Refrigerant boiling in a tube cools a freezer's chamber to −80 °C. This first length serves the left wall and the roof. Sizes in mm: x from the centreline, y back from the door's face, z from the floor.
- Liner: 0.61 stainless steel, inside at x ±215 and z 728. It reaches back to y 513 above z 333, but only to y 293 below, down to z 103.
- Covers on the left wall occupy y 90 to 104 and 496 to 510.
- Inlet: at (−219.6, 455, 380), facing down, for a fitting 6.45 across.
- Outlet: at (219.6, 255, 732.6), facing forward, into a sleeve of 8.03 bore, 10 deep.
- Heat through the insulation: 0.022 / 0.081 × 110 = 30 W/m². Between two passes of the tube, the liner may be 5 K warmer at most.
- Hydrocarbon refrigerant, up to 12 bar.
- Buried in foam for life: no leak can be repaired.
- 2,000 a year.

One unbroken tube, about 3.8 m long, covers both faces, so the only joints are at its two ends. Soft copper bends easily, conducts well and can be brazed.

The runs lie 80 mm apart. Midway between two of them the liner, whose steel conducts about 12.5 W/mK at −80 °C, is warmer by 30 × 0.04² / (2 × 12.5 × 0.00061) = 3.1 K; at twice the pitch it would be 13 K. On the left wall, three runs stay above the chamber's step. The two front ones go down to z 140, where the wall is deeper. Three more cross the roof. All keep at least 27 mm from the covers.

The centre line is 4.6 outside the liner's inner face, so the tube touches the sheet. It is 7.94 across with a 0.7 wall: 12 bar gives 1.2 × 6.54 / 1.4 = 5.6 MPa, low even for copper softened by brazing. All bends have a radius of 16, twice the diameter, so one CNC tool makes them without kinks. Beyond the outer runs the liner gets warmer; by how much must be tested.

CAD program (build123d, mm):

```python
"""Left evaporator."""

from itertools import pairwise
from build123d import *

SKIN = 0.61
FRONT = 50
ROOM_X, ROOM_LOW, ROOM_TOP, ROOM_BACK, STEP_Y, STEP_Z = 215, 103, 728, 513, 293, 333
BREAKER_T = 2.5
LINER_Y = FRONT + SKIN + BREAKER_T
EVAPORATOR = (7.938, 0.7, 16)
FRAME_LOOP = (4.8, 0.75, 10)
COIL_OFF = SKIN + EVAPORATOR[0] / 2
COIL_X, COIL_Y, COIL_Z = ROOM_X + COIL_OFF, ROOM_BACK + COIL_OFF, ROOM_TOP + COIL_OFF
COIL_FLOOR, COIL_STEP, COIL_LEDGE = ROOM_LOW - COIL_OFF, STEP_Y + COIL_OFF, STEP_Z - COIL_OFF
RUNS, RUN_TOP, RUN_MID, RUN_LOW = (135, 215, 295, 375, 455), 690, 380, 140
FLOOR_RUNS, FLOOR_ENDS, STEP_RUNS, STEP_IN, STEP_OUT = range(160, -141, -60), (265, 115), (300, 245, RUN_LOW), -190, 190
FRAME_X = 268
FRAME_Y = LINER_Y + FRAME_LOOP[0] / 2
EXCHANGER_Y, EXCHANGER_SLANT, EXCHANGER_PITCH, EXCHANGER_ROWS, EXCHANGER_IN, EXCHANGER_ENDS = 510, 2.5, 44, 12, 310, (780, 340)
CUT = Mode.SUBTRACT


def serpentine(runs, ends):
    """Corners of a tube that goes along each run from one end to the next."""
    return [(run, end) for run, pair in zip(runs, pairwise(ends)) for end in pair]


def slanted(*point):
    """A point in axes set at FRAME_X and FRAME_Y and turned by EXCHANGER_SLANT; it places only later lengths of the circuit, not this tube."""
    return tuple((Pos(FRAME_X, FRAME_Y) * Rot(0, 0, EXCHANGER_SLANT) * Pos(point)).position)


EXCHANGER = serpentine([k * EXCHANGER_PITCH for k in range(1 - EXCHANGER_ROWS, 1)], [EXCHANGER_IN, *EXCHANGER_ENDS * EXCHANGER_ROWS])[:-1]
RETURN_AT = slanted(0, EXCHANGER_Y, 145)
COLD_END = slanted(EXCHANGER[0][0], EXCHANGER_Y, EXCHANGER_IN)
EVAPORATOR_PATH = [
    *[(-COIL_X, y, z) for y, z in serpentine(RUNS[::-1], (RUN_MID, RUN_TOP, RUN_MID, RUN_TOP, RUN_LOW, COIL_Z))],
    *[(x, y, COIL_Z) for y, x in serpentine(RUNS[1:4], (-COIL_X, 170, -170, COIL_X))],
    (COIL_X, RUNS[0], COIL_Z), (COIL_X, RUNS[0], COIL_FLOOR), (COIL_X, FLOOR_ENDS[0], COIL_FLOOR),
    *[(x, y, COIL_FLOOR) for x, y in serpentine(FLOOR_RUNS, (*FLOOR_ENDS * 3, COIL_STEP))], (STEP_IN, COIL_STEP, COIL_FLOOR),
    *[(x, COIL_STEP, z) for z, x in serpentine(STEP_RUNS, (STEP_IN, 170, -140, COIL_X))], (COIL_X, COIL_STEP, STEP_OUT),
    *[(COIL_X, y, z) for y, z in serpentine(RUNS[1:], (STEP_OUT, RUN_TOP, RUN_MID, RUN_TOP, COIL_LEDGE))], (COIL_X, COIL_Y, COIL_LEDGE),
    *[(x, COIL_Y, z) for x, z in serpentine((150, 50, -50, -150), (COIL_LEDGE, RUN_TOP, RUN_MID, RUN_TOP, EXCHANGER_IN))],
    *[slanted(x, EXCHANGER_Y, z) for x, z in EXCHANGER], RETURN_AT]
SPLICES = [EVAPORATOR_PATH.index(p) for p in ((COIL_X, RUNS[0], COIL_Z), (COIL_X, COIL_Y, COIL_LEDGE), COLD_END)]
COLD_WAY = (Vector(COLD_END) - Vector(EVAPORATOR_PATH[SPLICES[2] - 1])).normalized()
COUPLINGS = [(COIL_X, 255, COIL_Z), (COIL_X, 486, COIL_LEDGE), tuple(Vector(COLD_END) - 45 * COLD_WAY)]
LEFT_COIL = [*EVAPORATOR_PATH[:SPLICES[0]], COUPLINGS[0]]


def pipe(corners, d, wall, radius, square=False):
    with BuildPart() as part:
        with BuildLine() as path:
            FilletPolyline(*corners, radius=radius)
        with BuildSketch(Plane(corners[0], z_dir=Vector(corners[1]) - Vector(corners[0]))):
            if square:
                Rectangle(d, d)
            else:
                Circle(d / 2)
            if wall:
                Circle(d / 2 - wall, mode=CUT)
        sweep(path=path.line)
    return part.part


result = pipe(LEFT_COIL, *EVAPORATOR)
```
